A threaded rod pushes the piston of a sealant cartridge and is drawn back to load the next one. It slides without turning through a Tr10 x 2 left-hand nut. Taking the gearbox's front face as zero, a round guide of 10.3 mm lies 3 to 6 mm ahead, and a guide with a 10.4 mm hole, flatted to 7.15 mm, lies 25 to 35 mm behind. The rod's front end, where the plunger head sits, travels from 8.4 to 237.9 mm ahead. An M4 screw that reaches 8.8 mm into this end holds the head, against a pull of 3 kN. A soft cap grips the last 11 mm of the tail and must stay behind a plate whose rear face is 39 mm behind zero. The push reaches 5.6 kN in a stall. It is greased and open to dust. 20,000 are made a year.

Length comes first. Fully forward, the rod has to span 237.9 + 39 + 11 = 287.9 mm, so it is 290 mm long.

Then buckling. Ahead of the front guide 232 mm stands free, with a core of 7.5 mm cut to 7 mm by the flats. With both ends pinned it would buckle at about 5.5 kN. Two guides hold one end straight, which roughly doubles that in theory and leaves a margin over the stall. Stiffness counts here more than strength, so plain C45 serves.

The thread is cut on a lathe. A bar this slender would spring away from the tool, so it runs between tailstock and travelling steady. The flats are milled afterwards, 7 mm apart, and the rod is deburred and blackened.

Both ends have 1.3 mm chamfers, which cut back the thread's start. The front end is tapped M4 for 13 mm, so the screw can't bottom before it clamps the head.

The model, in FreeCAD:

```python
"""Plunger rod. Its front end is z = 0, and Z runs toward the tail."""

from math import radians, tan

import FreeCAD as App
import Part
from FreeCAD import Vector

ROD_D, ROD_ROOT, LEAD, FLANK, THREAD_TIP = 10, 7.5, 2, 15, 0.65
ROD_L, ROD_AF, ROD_CHAMFER = 290, 7, 1.3
ROD_TAP, ROD_TAP_L, ROD_DRILL, ROD_DRILL_L = 4, 13, 3.3, 16  # for the head screw
FINE = 100  # the helix is drawn this much larger and scaled down, for a finer curve


def thread_groove(floor_r, mouth_r, width, turn=1.0):
    """One left-handed turn of a trapezoidal groove, which starts on +X at z = 0."""
    mouth = width / 2 + abs(mouth_r - floor_r) * tan(radians(FLANK))
    helix = Part.makeHelix(FINE * LEAD, FINE * turn * LEAD, FINE * floor_r, 0, True)
    helix.scale(1 / FINE)
    profile = Part.makePolygon(
        [
            Vector(floor_r, 0, -width / 2),
            Vector(mouth_r, 0, -mouth),
            Vector(mouth_r, 0, mouth),
            Vector(floor_r, 0, width / 2),
            Vector(floor_r, 0, -width / 2),
        ]
    )
    return helix.makePipeShell([profile], True, True)


groove = thread_groove(ROD_ROOT / 2, ROD_D / 2 + 0.2, THREAD_TIP, 0.95)
groove = groove.rotated(Vector(0, 0, 0), Vector(0, 0, 1), -99)
grooves = [
    groove.translated(Vector(0, 0, (i - 0.75) * LEAD))
    for i in range(ROD_L // LEAD + 1)
]

rod = Part.makeCylinder(ROD_D / 2, ROD_L)
rod = rod.makeChamfer(ROD_CHAMFER, [e for e in rod.Edges if isinstance(e.Curve, Part.Circle)])
rod = rod.common(Part.makeBox(2 * ROD_D, ROD_AF, ROD_L, Vector(-ROD_D, -ROD_AF / 2, 0)))
rod = rod.cut(Part.makeCylinder(ROD_TAP / 2, ROD_TAP_L))
rod = rod.cut(Part.makeCylinder(ROD_DRILL / 2, ROD_DRILL_L))
rod = rod.removeSplitter()
rod = rod.cut(grooves)

result = rod
Part.show(result)
```
